- Supports the open end of a tube on a lathe's live centre, for bores of 12 to 28 mm.
- Positions are from the spindle's front face, plus toward the work.
- Socket: taper 1:5, 12.14 mm at the face, with a 0.5 mm chamfer. The front edge of a 7 mm cross hole lies at −13.8 mm. The tip's end must reach 1 to 3 mm past that edge, where a drift pushes it out.
- The taper alone must stop and hold the tip.
- Loads: 2,000 N across wherever the tube sits, with 5,000 N along the axis.
- The front may stand at most 30 mm out.
- It turns with the tube, in coolant; tube edges are often sharp.
- 3,000 a year.

Sharp tube edges call for a hard cone, so the tip is 100Cr6, turned, hardened to about 60 HRC, then ground on stem and cone.

The cone runs from 10 to 32 mm, which covers the bores with some margin. At 70° it is 15.7 mm long; at 60° it would need 19.1 mm and lengthen the lever. The front stands 23.8 mm out.

The stem is 19 mm long, from 12.8 to 9 mm. Seated, its large end stays 3.3 mm outside the socket, so the head cannot touch the spindle before the taper grips. Its small end reaches 1.9 mm into the cross hole.

Bending is worst at the socket's mouth: 2,000 N × 24.3 mm on 12.04 mm gives about 285 MPa, plus 44 MPa from thrust. A 1 mm radius eases the corner between stem and head.

The model, in FreeCAD:

```python
"""Pipe tip: z runs from the stem's small end toward the work; seated, the spindle's front face lies at z = 15.7."""

import FreeCAD as App
import Part
from FreeCAD import Vector
from math import radians, tan

EDGE = 0.3
LEAD_IN = 0.7
SHOULDER_R = 1
STEM_D, STEM_L, STEM_TAPER = 12.8, 19, 1 / 5
STEM_END_D = STEM_D - STEM_L * STEM_TAPER
PIPE_D, PIPE_FLAT_D, PIPE_RIM, PIPE_ANGLE = 32, 10, 4.8, 70
PIPE_L = STEM_L + PIPE_RIM + (PIPE_D - PIPE_FLAT_D) / 2 / tan(radians(PIPE_ANGLE / 2))


def profile(*corners):
    """Half section through (diameter, z) corners."""
    points = [Vector(d / 2, 0, z) for d, z in corners]
    return Part.Face(Part.makePolygon(points + points[:1]))


def rims(shape, *corners):
    """The circular edges at (diameter, z) corners."""
    return [edge for edge in shape.Edges if isinstance(edge.Curve, Part.Circle) for d, z in corners
            if abs(edge.Curve.Radius - d / 2) + abs(edge.Curve.Center.z - z) < 1e-3]


tip = profile((0, 0), (STEM_END_D, 0), (STEM_D, STEM_L),
              (PIPE_D, STEM_L), (PIPE_D, STEM_L + PIPE_RIM), (PIPE_FLAT_D, PIPE_L), (0, PIPE_L))
tip = tip.revolve(Vector(0, 0, 0), Vector(0, 0, 1), 360)
tip = tip.makeChamfer(LEAD_IN, rims(tip, (STEM_END_D, 0)))
tip = tip.makeFillet(SHOULDER_R, rims(tip, (STEM_D, STEM_L)))
tip = tip.makeChamfer(EDGE, rims(tip, (PIPE_D, STEM_L)))

result = tip
Part.show(result)
```
